This ring joins the two stages of a gearbox oil filter element and carries its handles. Measure heights down from the strainer cup, 155 mm across, which lies on top of it.

- A 51.9 mm valve nipple passes through the centre. Its 58 mm nut bears at 21 mm and clamps the cup down.
- A 52 × 3 mm O-ring round the nipple seals against the cup.
- The support tube, 112 mm outside and 107 mm inside, ends at 13 mm. The pleated pack round it measures 150 mm over its fleece band. Epoxy 6 mm deep seals both.
- Two handles swing on parallel axes at 8 mm, 55 mm either side of centre. Each has two 3.2 mm wire ends, pointing inward and stopping 88 mm apart.

At 15 bar, 26 kN presses down into the tube. Each wire end pulls 75 N. Oil is at -20 to +90 °C, dirty outside and clean inside. Stay within 155 mm diameter. Quantity: 1,500 a year.

At 1,500 a year I turn this from 6061-T6, which needs no die, and mill the handle holes. It is 154 mm across and 21 mm high, the distance from cup to nut.

An open channel in the underside, 8 mm deep, takes the tube, the pack and 6 mm of epoxy. Its outside is 151 mm, which leaves a 1.5 mm rim. The 105.5 mm hub inside it centres the tube with 0.75 mm a side for ovality. The tube's end bears on the channel floor with 26,000 / (π × 109.5 × 2.5) = 30 MPa, low for this alloy.

Above the channel are 13 mm of solid metal. The four 3.4 mm handle holes run there, with 3.3 mm of metal below them and 6.3 mm above. They are blind, ending 44 mm from the centre plane, so they open no path to the clean side.

The 52 mm bore widens at the top to a recess of 60 mm, 2.4 mm deep. It squeezes the 3 mm O-ring by 20%.

The model, in FreeCAD:

```python
"""Collar, built upwards from its underside at z = 0; the strainer cup lies on it at z = 21."""

import FreeCAD as App
import Part
from FreeCAD import Vector

COLLAR_D = 154
COLLAR_H = 21
JOINT_Z = 852  # the strainer cup lies on the collar here; this and PIVOT_Z are heights above the bottom of the whole element
EDGE = 0.5
CHANNEL_H = 8
CHANNEL_D = 151
RECESS_D = 60
RECESS_H = 2.4
TUBE_D = 112
TUBE_WALL = 2.5
TUBE_PLAY = 1.5  # over the hubs, for ovality and the weld's root
SEAT_HOLE = 52
PIVOT_X, PIVOT_Z, PIVOT_HOLE = 55, 844, 3.4
PIVOT_FLOOR = 44  # blind holes, on one axis for each handle
HUB_D = TUBE_D - 2 * TUBE_WALL - TUBE_PLAY
COLLAR_Z = JOINT_Z - COLLAR_H


def turned(outside, inside):
    """A turned body from its outer and inner contour, each as (diameter, z) from the bottom up."""
    points = [Vector(d / 2, 0, z) for d, z in outside + inside[::-1]]
    profile = Part.Face(Part.makePolygon(points + points[:1]))
    return profile.revolve(Vector(0, 0, 0), Vector(0, 0, 1), 360)


def band(d, z0, z1, edge=EDGE):
    """A diameter with both edges chamfered; a bore takes a negative edge."""
    return [(d - 2 * edge, z0), (d, z0 + abs(edge)), (d, z1 - abs(edge)), (d - 2 * edge, z1)]


def ring(outer, inner, z, height):
    return turned([(outer, z), (outer, z + height)], [(inner, z), (inner, z + height)])


COLLAR_OUT = band(COLLAR_D, 0, COLLAR_H)
COLLAR_IN = band(SEAT_HOLE, 0, COLLAR_H - RECESS_H, -EDGE) + [(RECESS_D, COLLAR_H - RECESS_H), (RECESS_D, COLLAR_H)]

collar = turned(COLLAR_OUT, COLLAR_IN)
collar = collar.cut(ring(CHANNEL_D, HUB_D, 0, CHANNEL_H))
for side in (1, -1):
    for x in (-PIVOT_X, PIVOT_X):
        start = Vector(x, side * PIVOT_FLOOR, PIVOT_Z - COLLAR_Z)
        collar = collar.cut(Part.makeCylinder(PIVOT_HOLE / 2, COLLAR_D / 2, start, Vector(0, side, 0)))

result = collar
Part.show(result)
```
